Four identical spacers go into each quadcopter, 8,000 a year. Two stand upright between floor and roof, whose inner faces are 27 mm apart. The other two lie across the tail and hold the side panels, also 27 mm apart inside.

At every end an M2 screw comes in along the axis and reaches 3.5 to 4.4 mm deep. The screws are undone often for repairs. The tail pair passes through a soft plastic holder with 3.2 mm bores, which must grip them tightly enough to stay put without glue.

The upright pair shares the push of the battery with four other supports, about 30 N in all in a hard landing. Weight counts, and the craft is used outdoors.

The load is small: the upright pair stands under the middle of the battery and may take nearly all of the 30 N, so at worst 15 N each. On the 6.5 mm² of metal round the thread that is 2.3 MPa, and 6061-T6 yields at about 240 MPa. So the thread and the holder set the diameter, not strength. At 3.5 mm the spacer is 0.3 mm larger than the soft bores and is gripped all round, and 0.75 mm of wall remains outside the M2 thread.

6061-T6 is strong enough and light, and the piece is turned from bar, 27 mm long. Both ends are the same, so it can't be fitted the wrong way round.

Each thread is 6 mm deep, so the longest screw, at 4.4 mm, never bottoms before its head clamps. The tap drill goes 0.8 mm further to give the tap room. That leaves 13.4 mm solid in the middle. A 0.2 mm chamfer on the ends helps the bar into the tight bores. It is anodised against weather.

In the tail the soft holder keeps the spacer from turning, but nothing holds the upright pair. If it were smooth and round, undoing a roof screw could turn the spacer and loosen the floor screw instead. So a fine straight knurl, 9 mm long, runs round the solid middle, where pliers can hold it. Its grooves are 0.2 mm deep and leave a core of 3.1 mm, or 7.5 mm², which is more than the metal round the thread. The middle is turned slightly smaller before the knurl is rolled, so that the crests come up to 3.5 mm and no further, and the spacer still goes through the soft bores.

The model, in build123d:

```python
"""Long standoff."""

from build123d import *

ARM_T = 4
MIDDLE_T = 3
ARM_Z, BAY_H = 5, 20
MOTOR_Z = ARM_Z + ARM_T
DECK_Z = MOTOR_Z + MIDDLE_T
TOP_Z = DECK_Z + BAY_H
M2 = 2
M2_CORE, M2_RUN_OUT = 1.6, 0.8  # the tap drill, and how far it goes past a blind thread
POST_D, POST_THREAD = 3.5, 6
KNURL_L, KNURL_GROOVES, KNURL_DEEP = 9, 22, 0.2  # straight, 0.5 pitch, for pliers; its crests stay within POST_D
LONG_POST = TOP_Z - ARM_Z
length = LONG_POST

with BuildPart() as post:
    Cylinder(POST_D / 2, length, align=(Align.CENTER, Align.CENTER, Align.MIN))
    chamfer(post.edges().filter_by(GeomType.CIRCLE), 0.2)
    with Locations(Plane.XY.offset(length), -Plane.XY):
        CounterBoreHole(M2_CORE / 2, M2 / 2, POST_THREAD, POST_THREAD + M2_RUN_OUT)
    with BuildSketch(Plane.XY.offset((length - KNURL_L) / 2)):
        with PolarLocations(POST_D / 2, KNURL_GROOVES):
            RegularPolygon(KNURL_DEEP, 4)  # its inner corner cuts a 90 degree groove
    extrude(amount=KNURL_L, mode=Mode.SUBTRACT)

result = post.part
```
